- Holds a server processor to its heatsink, so both reach the socket together. 1,000,000 a year.
- Datum (mm): centre of the heatsink's face; z toward the socket; pin one at −x, +y.
- Processor: substrate 56.5 × 76 × 1.6; lid 49 × 72, 3.5 high, ends stepped 1.8; 2.2 notches at x = 2.5 in both short edges. Weighs 1.2 N, jolted at 3 g. Total play 0.15–0.5 sideways and lengthwise, 0.2 or more vertically.
- Heatsink base: 78 × 108 × 4.5, plus 0.2 paste. Holes: 8 at (35, 47.4), 9.7 at (−35, −47.4). End cut-outs, 8 wide, 2 deep: (−34, 54), (34, −54). Pin-one corner cut 3 × 3.
- Clearances: posts 5.3 and 7 in those holes; nuts 8.5 at (−35, 47.4), (35, −47.4).
- Socket: 64.5 × 82 outside.
- Carries none of the 1,200 N clamping load.
- Admits a 6 × 1 screwdriver under the lid near (30, 30).
- 85 °C, UL94 V-0, hand-fitted, everything one way round only, within the base's length.

Everything here must locate, flex and float, so I mould one frame in flame-retardant PC-ABS, with a 1.5 mm plate round a window.

Seats at z = 3.2 leave the 3.5 mm lid 0.3 proud, so clamping bypasses the frame. Latch barbs at 5.1 give the substrate 0.3 of vertical play.

The latches must part by 0.64 mm. Their 1.1 mm arms are too short to bend that far, so they stand on 0.9 mm ledges that twist. Ribs on the latches enter the notches and stop a reversed processor.

Hooks outside the base would be too long overall. Two catch in its end cut-outs and two inside its holes, all on narrow rims that twist as the hooks spring 0.69 mm. Partial posts opposite the hole hooks locate the base.

Six chamfered guides open 64.8 × 82.6 for the socket. One rail steps up over a 1.6 mm screwdriver slot.

Each barb has an opening in line with it, so the mould needs no slides.

The model, in build123d:

```python
"""Carrier."""

from math import radians, tan
from build123d import *

SUBSTRATE_L, SUBSTRATE_W, SINK_L = 76, 56.5, 108
SUBSTRATE_T, LID_H, PASTE = 1.6, 3.5, 0.2  # the lid is 72 x 49, and steps down 1.8 at its ends; fresh paste on it
SINK_T = 4.5  # the base is 78 wide, and its pin-one corner is cut 3 x 3
SINK_CUT = 2  # depth of the two cut-outs, 8 wide, in the base's ends, where the end hooks catch
SINK_HOLES = {1: 8, -1: 9.7}  # in the base, for the post hooks and partial posts; the larger is open to the base's side
PLAY, FLOAT = 0.15, 0.3  # beside and under each barb
DRAFT, ARM_DRAFT, SHUT_OFF = 1, 0.5, 3  # degrees
LENGTH, WIDTH, WAIST = 107, 80, 61
PLATE, LEDGE = 1.5, 0.9  # a stiff frame keeps the latches shut under load; the thin ledges that they stand on let them spring
WINDOW_L, WINDOW_W = SUBSTRATE_L + 2 * PLAY, 52.5
END_Y, STEP_X, STEP_Y, CORNER_CUT = 34.7, 36.5, 30, 3
STEP_R, CORNER_R, SMALL_R, RELIEF_R, EDGE_R = 2.5, 2, 0.8, 0.7, 0.3
HOLE_X, HOLE_Y, NUT_D = 35, 47.4, 8.5  # corner nuts and guide posts of the LGA 3647 narrow bolster plate
POST_HOLES = {1: 5.3, -1: 7}  # diameter at the latch end (+y) and at the push end (-y): the module goes on one way only
SMALL_HOLE_X, SMALL_HOLE_D = 27.3, 4.3
OPENING_W, NOTCH_W = 5, 5.5
PIN_ONE_X, PIN_ONE_Y, PIN_ONE_LEG = -29, 49.8, 5.3
SEAT_Z, LAND_Z = LID_H - FLOAT, LID_H + SUBSTRATE_T  # the lid reaches past the back, so the socket's load bypasses the carrier
BLOCK_X, BLOCK_Y, BLOCK_W, BLOCK_L, TAB_Y = 10, 39.3, 5.5, 4.2, 31.2
WALL_X, WALL_L, WALL_RAMP = SUBSTRATE_W / 2 + PLAY, 55.5, 55
WALL_Z, WALL_LEAD = SEAT_Z + SUBSTRATE_T, 0.4  # level with the seated processor's lands
POCKET_W, POCKET_L = 3.4, 2.2  # coring behind the blocks
RIB_Y, RIB_W, RIB_Z, RIB_END = 42.3, 2.2, 3.1, 24.2
GUIDE_Z, GUIDE_LEAD, GUIDE_LAND = 7.5, 2, 0.8  # the guides pass outside the walls of the LGA 3647 socket, and stop short of the board
END_GUIDE_W, SIDE_GUIDE_W, SIDE_GUIDE_X, SIDE_GUIDE_Y = 5, 3.6, 33.4, 40
PILLAR_D, PILLAR_Y, PILLAR_Z = 2.5, 31.7, 3.9
PRY_Y, PRY_H = 26.2, 1.6  # screwdriver slot under the bridge, which floats up clear of the lid's step
BRIDGE_Y, BRIDGE_END, BRIDGE_Z, NECK_X, NECK_Y, NECK_L = 24.5, 36.5, PRY_H + PLATE, 29.2, 33.5, 1.6
POINTER_AT, POINTER_ANGLE, POINTER_BLADE, POINTER_GRIP = (34.2, 37.2), 23, (3.5, 0.7), (4.8, 1.4)
ARM_T, TIP_T, ROOT_R = 1.1, 0.9, 1  # thickness at the root and at the tip, and the radius beside a hook's root
RAMP, LEAD = 23, 0.5  # the ramp's degrees and the tip's chamfer
LATCH_X, LATCH_W, LATCH_Z, LATCH_BARB = 1.5, 6, 7.7, 1.1
PUSH_BARB, PUSH_RAMP = 0.85, 16  # the push latch's ramp is shallower and runs to its tip, so that the processor doesn't wedge
LEAN = 0.3  # the pin-one latch stands back and leans in above the seats: the substrate bears high on it, and springs it
KEY_X, KEY_D, KEY_OUT = 2.5, 1.8, 0.8  # enters the key notch of the LGA 3647 substrate
KEY_Z = LATCH_Z - LEAD  # the key runs on up the ramp
HOOK_X, HOOK_Y, HOOK_W = 33.7, SINK_L / 2 - SINK_CUT + PLAY, 2.7  # the hooks' faces follow the LGA 3647 narrow heatsink
HOOK_L, HOOK_BARB, HOOK_CATCH = 7, 0.8, SINK_T + PASTE + FLOAT
POST_R = {end: d / 2 - PLAY for end, d in SINK_HOLES.items()}
POST_ARC, POST_LEAD, CORNER_KEY_L = 120, (0.5, 1), 4
GUIDED = [(-1, 1), (-1, -1), (1, -1)]  # every corner but the pry slot's
BLOCKS = [(x * BLOCK_X, y * BLOCK_Y) for x in (-1, 1) for y in (-1, 1)]
LATCH_PLACE = Pos(LATCH_X, -WINDOW_L / 2)
HOOK_PLACES = [Location((-end * HOOK_X, end * HOOK_Y), (180, 0, 90 - 90 * end)) for end in POST_HOLES]
POST_PLACES = {end: Location((end * HOLE_X, end * HOLE_Y), (180, 0, 90 + 90 * end)) for end in POST_HOLES}
MARK_DEPTH, MARK_X, MARK_Y = 0.1, 28.5, 51.7
MARKS = [
    (PLATE, 3, [(x * a, y * b) for x, y in GUIDED for a, b in ((MARK_X, 38.6), (37, SIDE_GUIDE_Y))]),
    (PLATE, 2, [(x * 22.6, y * MARK_Y) for x, y in [*GUIDED, (0, 1), (0, -1)]] + [(MARK_X, 45.8)]),
    (PLATE, 1.5, [(38.7, MARK_Y), (-38.7, -MARK_Y), (36, 40.6), (27.3, 0)]),
    (BRIDGE_Z, 3, [(MARK_X, 29.8)]),
    (SEAT_Z, 3, BLOCKS),
    (WALL_Z, 1.2, [(x * (WALL_X + WALL_LEAD + WAIST / 2) / 2, y * 13) for x in (-1, 1) for y in (-1, 1)]),
]
ON_EDGE = (Align.CENTER, Align.MIN)


def slope(angle):
    return tan(radians(angle))


def corners_at(part, z):
    """The inside corners whose middles lie at that height."""
    return [edge for edge in part.edges().filter_by_position(Axis.Z, z - 0.01, z + 0.01) if edge.is_interior]


def plate():
    """Two end plates and two rails, with their openings, the latches' ledges and the two long tabs that reach over the lid's step."""
    x, y = WIDTH / 2, LENGTH / 2
    shoulder = [(WAIST / 2, STEP_Y, STEP_R), (STEP_X, STEP_Y, CORNER_R), (STEP_X, END_Y, STEP_R), (x, END_Y, SMALL_R)]
    corners = [(WAIST / 2, END_Y, 0), (x, END_Y, CORNER_R), (x, y, CORNER_R), (-x, y, 0),
               *[(-a, b, r) for a, b, r in shoulder[::-1]], *[(-a, -b, r) for a, b, r in shoulder],
               (-x, -y, CORNER_R), (x - CORNER_CUT, -y, 0), (x, CORNER_CUT - y, 0),
               *[(a, -b, r) for a, b, r in shoulder[::-1]]]
    with BuildPart() as part:
        with BuildSketch() as outline:
            Polygon(*[corner[:2] for corner in corners], align=None)
            for a, b, r in corners:
                if r:
                    fillet(outline.vertices().sort_by_distance((a, b))[0], r)
            with Locations((0, LEAN / 2)):
                RectangleRounded(WINDOW_W, WINDOW_L + LEAN, CORNER_R, mode=Mode.SUBTRACT)
            for end, d in POST_HOLES.items():
                with Locations((-end * HOLE_X, end * HOLE_Y)):  # nut hole, opened out over the end hook's barb
                    Circle(NUT_D / 2, mode=Mode.SUBTRACT)
                with Locations(Location((-end * (HOLE_X - NUT_D / 2), end * HOOK_Y), 90 - 90 * end)):
                    RectangleRounded(OPENING_W, HOOK_Y - HOLE_Y + RELIEF_R, RELIEF_R, align=Align.MAX, mode=Mode.SUBTRACT)
                with Locations((end * HOLE_X, end * y)):  # notch over the post hook's barb
                    Rectangle(NOTCH_W, 2 * (y - HOLE_Y), mode=Mode.SUBTRACT)
                with Locations((end * HOLE_X, end * HOLE_Y)):  # post hole and its rim
                    Circle(POST_R[end])
                    Circle(d / 2, mode=Mode.SUBTRACT)
                fillet(outline.vertices().sort_by_distance((end * HOLE_X, end * (HOLE_Y + d / 2)))[:2], RELIEF_R)
            with Locations((SMALL_HOLE_X, -HOLE_Y)):
                Circle(SMALL_HOLE_D / 2, mode=Mode.SUBTRACT)
            with Locations((PIN_ONE_X, PIN_ONE_Y)):
                Polygon((0, 0), (0, -PIN_ONE_LEG), (PIN_ONE_LEG, 0), align=None, mode=Mode.SUBTRACT)
            fillet(outline.vertices(Select.LAST), EDGE_R)
        extrude(amount=PLATE)
        draft(part.faces() - part.faces().filter_by(Plane.XY), Plane.XY, DRAFT)
        with BuildSketch(Plane.XY.offset(LEDGE)):
            Rectangle(2 * BLOCK_X, 2 * RIB_Y)
        extrude(amount=PLATE, mode=Mode.SUBTRACT)
        with BuildSketch(), Locations((-BLOCK_X, -RIB_Y), (BLOCK_X, -RIB_Y)):
            RectangleRounded(BLOCK_W, RIB_Y - TAB_Y, SMALL_R, align=ON_EDGE)
        extrude(amount=LEDGE, taper=DRAFT)
        fillet(corners_at(part, LEDGE / 2), SMALL_R)
    return part.part


def side_wall():
    """Stiffens a rail, and steers the substrate's long edge in."""
    with BuildPart() as part:
        with BuildSketch(), Locations((WALL_X, 0)):
            Rectangle(WAIST / 2 - WALL_X, WINDOW_L, align=(Align.MIN, Align.CENTER))
        extrude(amount=WALL_Z, taper=DRAFT)
        chamfer(part.edges().group_by(Axis.Z)[-1].sort_by(Axis.X)[0], WALL_LEAD)
        with BuildSketch(Plane.YZ):
            Trapezoid(WALL_L + 2 * PLATE / slope(WALL_RAMP), WALL_Z, WALL_RAMP, align=ON_EDGE)
        extrude(amount=WAIST, mode=Mode.INTERSECT)
    return part.part


def guide(width):
    """Socket guide, with its lead-in toward -y."""
    with BuildPart() as part:
        with BuildSketch():
            Rectangle(width, RIB_W)
        extrude(amount=GUIDE_Z, taper=DRAFT)
        top = part.faces().sort_by(Axis.Z)[-1]
        chamfer(top.edges().sort_by(Axis.Y)[0], RIB_W - GUIDE_LAND, GUIDE_LEAD, reference=top)
    return part.part


def pry_bridge():
    """The right rail steps up here, over the screwdriver slot."""
    with BuildPart() as part:
        with BuildSketch():
            Polygon((WINDOW_W / 2, BRIDGE_Y), (WAIST / 2, BRIDGE_Y), (WAIST / 2, NECK_Y - NECK_L), (NECK_X, NECK_Y),
                    (NECK_X, BRIDGE_END), (WINDOW_W / 2, BRIDGE_END), align=None)
        extrude(amount=BRIDGE_Z)
        draft(part.faces() - part.faces().filter_by(Plane.XY), Plane.XY, DRAFT)
        ends = part.edges().group_by(Axis.Z)[-1].sort_by(Axis.Y)
        chamfer([ends[0], ends[-1]], PLATE)
    return part.part


def hollows():
    """What is cored out of the back: the screwdriver slot and a pocket behind each block."""
    with BuildPart() as part:
        with BuildSketch(), Locations((WINDOW_W / 2, PRY_Y)):
            Rectangle((WAIST - WINDOW_W) / 2, END_Y - PRY_Y, align=Align.MIN)
        extrude(amount=PRY_H, taper=DRAFT)
        fillet(part.edges().filter_by(Axis.X).group_by(Axis.Z)[-1], EDGE_R)
        with BuildSketch(), Locations(BLOCKS):
            RectangleRounded(POCKET_W, POCKET_L, EDGE_R)
        extrude(amount=SEAT_Z - PLATE, taper=DRAFT)
    return part.part


def blade(profile, width, radius=0, root_r=0):
    """A side profile (y, z) standing on z = 0: straight, or with its front curved round a hole. Its sides taper for the mould's shut-offs."""
    with BuildPart() as part:
        with BuildSketch(Plane.YZ) as side, Locations((radius, 0)):
            Polygon(*profile, align=None)
        extrude(amount=width, both=True)
        if radius:
            revolve(side.sketch, Axis.Z, mode=Mode.INTERSECT)
        with BuildSketch(Plane.XZ.offset(PLATE)) as front:
            Trapezoid(width, LATCH_Z, 90 - SHUT_OFF, align=ON_EDGE)
            if root_r:
                Rectangle(3 * width, PLATE, align=(Align.CENTER, Align.MAX))
                fillet(front.vertices().sort_by_distance((0, 0))[:2], root_r)
        extrude(amount=-HOLE_X, mode=Mode.INTERSECT)
    return part.part


def catch(length, thick, height, barb, angle=RAMP, lead=LEAD, lean=0):
    """Side profile of an arm whose barb, at that height, points to +y. One that leans stands back by so much up to the seats."""
    face = height * slope(ARM_DRAFT)
    ramp = face + barb - (length - lead - height) * slope(angle)
    tip = [(ramp, length - lead), (ramp - lead, length)] if lead else [(ramp, length)]
    knee = [(SEAT_Z * slope(ARM_DRAFT) - lean, SEAT_Z)] if lean else []
    return [(-thick - lean, 0), (-lean, 0), *knee, (face, height), (face + barb, height), *tip, (-TIP_T, length)]


def hook(thick, radius=0):
    """Heatsink hook: flat at a nut hole, curved on the rim of a post hole."""
    return blade(catch(HOOK_L, thick, HOOK_CATCH, HOOK_BARB), HOOK_W, radius, ROOT_R)


def latch(barb, angle, lead, lean=0):
    """Processor latch, standing at the push end. Its key stands proud of the ramp, with a flat top that stops a reversed processor."""
    key = KEY_X - LATCH_X
    with BuildPart() as part:
        add(blade(catch(LATCH_Z, ARM_T, LAND_Z, barb, angle, lead, lean), LATCH_W))
        with BuildSketch(Plane.XY.offset(LAND_Z)):  # the barb runs out beside the key
            Polygon((key, barb + PLAY), (LATCH_W / 2, PLAY), (LATCH_W / 2, barb + PLAY), align=None)
        extrude(amount=LATCH_Z, mode=Mode.SUBTRACT)
        with BuildSketch(Plane.XY.offset(LAND_Z)) as rib, Locations((key, KEY_OUT - KEY_D / 2)):
            Circle(KEY_D / 2)
            Rectangle(KEY_D, KEY_D, align=(Align.CENTER, Align.MAX), mode=Mode.SUBTRACT)
            Rectangle(KEY_D, ARM_T / 2, align=(Align.CENTER, Align.MAX))
        extrude(rib.sketch, -LAND_Z, taper=ARM_DRAFT)
        extrude(rib.sketch, KEY_Z - LAND_Z, taper=ARM_DRAFT)
    return LATCH_PLACE * part.part


def partial_post(end):
    """Curved wall opposite a post hook, and as long: it finds its hole in the heatsink before the hooks' ramps bear."""
    half = POST_HOLES[end] * slope(POST_ARC / 2)
    with BuildPart() as part:
        with BuildSketch():
            Circle(POST_R[end])
            Circle(POST_HOLES[end] / 2, mode=Mode.SUBTRACT)
            Polygon((0, 0), (-half, -POST_HOLES[end]), (half, -POST_HOLES[end]), align=None, mode=Mode.INTERSECT)
        extrude(amount=HOOK_L, taper=ARM_DRAFT)
        top = part.faces().sort_by(Axis.Z)[-1]
        chamfer(top.edges().sort_by(Axis.Y)[0], *POST_LEAD, reference=top)
    return part.part


def corner_key():
    """Stands in the heatsink's cut corner at pin one."""
    with BuildPart() as part:
        with BuildSketch():
            Polygon((0, 0), (CORNER_CUT, 0), (0, CORNER_CUT), align=None)
        extrude(amount=CORNER_KEY_L, taper=DRAFT)
    return part.part


with BuildPart() as carrier:
    add(plate())

    # Side walls and guard pillars
    with PolarLocations(0, 2):
        add(side_wall())
    with BuildSketch(), Locations([(x * (WALL_X + PILLAR_D / 2), y * PILLAR_Y) for x, y in GUIDED]):
        Circle(PILLAR_D / 2)
    extrude(amount=PILLAR_Z, taper=DRAFT)
    fillet(carrier.edges(Select.LAST).group_by(Axis.Z)[-1], EDGE_R)

    # Cross ribs and socket guides
    with BuildSketch():
        for y, right in ((RIB_Y, RIB_END), (-RIB_Y, WAIST / 2)):
            with Locations((-WAIST / 2, y)):
                Rectangle(WAIST / 2 + right, RIB_W, align=(Align.MIN, Align.CENTER))
    extrude(amount=RIB_Z, taper=DRAFT)
    with Locations([Location((x * (WAIST - END_GUIDE_W) / 2, y * RIB_Y), 90 - 90 * y) for x, y in GUIDED]):
        add(guide(END_GUIDE_W))
    fillet(corners_at(carrier, RIB_Z), SMALL_R)
    with Locations([Location((x * SIDE_GUIDE_X, y * SIDE_GUIDE_Y), -90 * x) for x, y in GUIDED]):
        add(guide(SIDE_GUIDE_W))

    # Seating blocks and processor latches; then a radius at the roots of all these, but for the side walls' ramps
    with BuildSketch() as blocks, Locations(BLOCKS):
        Rectangle(BLOCK_W, BLOCK_L)
        fillet(blocks.vertices().filter_by_position(Axis.Y, -BLOCK_Y, BLOCK_Y), SMALL_R)
    extrude(amount=SEAT_Z, taper=DRAFT)
    add([latch(PUSH_BARB, PUSH_RAMP, lead=0), latch(LATCH_BARB, RAMP, LEAD, LEAN).mirror(Plane.XZ)])
    fillet([edge for edge in corners_at(carrier, PLATE) if abs(abs(edge.center().Y) - WALL_L / 2) > EDGE_R], EDGE_R)
    for along, radius in (Axis.Y, CORNER_R), (Axis.X, EDGE_R):  # the latches' sides flare widely into their ledges
        fillet([edge for edge in corners_at(carrier, LEDGE)
                if abs(edge.center().X) < BLOCK_X / 2 and abs(edge.tangent_at().dot(along.direction)) > 0.9], radius)

    # Pry bridge, and the coring from the back
    add(pry_bridge())
    add(hollows(), mode=Mode.SUBTRACT)

    # Heatsink hooks, partial posts and the key at the pin-one corner
    with Locations(HOOK_PLACES):
        add(hook(LENGTH / 2 - HOOK_Y))
    for end, place in POST_PLACES.items():
        with Locations(place):
            add([hook(ARM_T, POST_R[end]), partial_post(end)])
    with Locations(Location((-WIDTH / 2, LENGTH / 2), (180, 0, 0))):
        add(corner_key())

    # Ejector pin marks, and the sunk pointer to the pry slot
    for z, d, places in MARKS:
        with BuildSketch(Plane.XY.offset(z)), Locations(places):
            Circle(d / 2)
        extrude(amount=-MARK_DEPTH, mode=Mode.SUBTRACT)
    with BuildSketch(Plane.XY.offset(PLATE)), Locations(Location(POINTER_AT, POINTER_ANGLE)):
        Rectangle(*POINTER_BLADE, align=(Align.MAX, Align.CENTER))
        Rectangle(*POINTER_GRIP, align=(Align.MIN, Align.CENTER))
    extrude(amount=-MARK_DEPTH, mode=Mode.SUBTRACT)

result = carrier.part
```
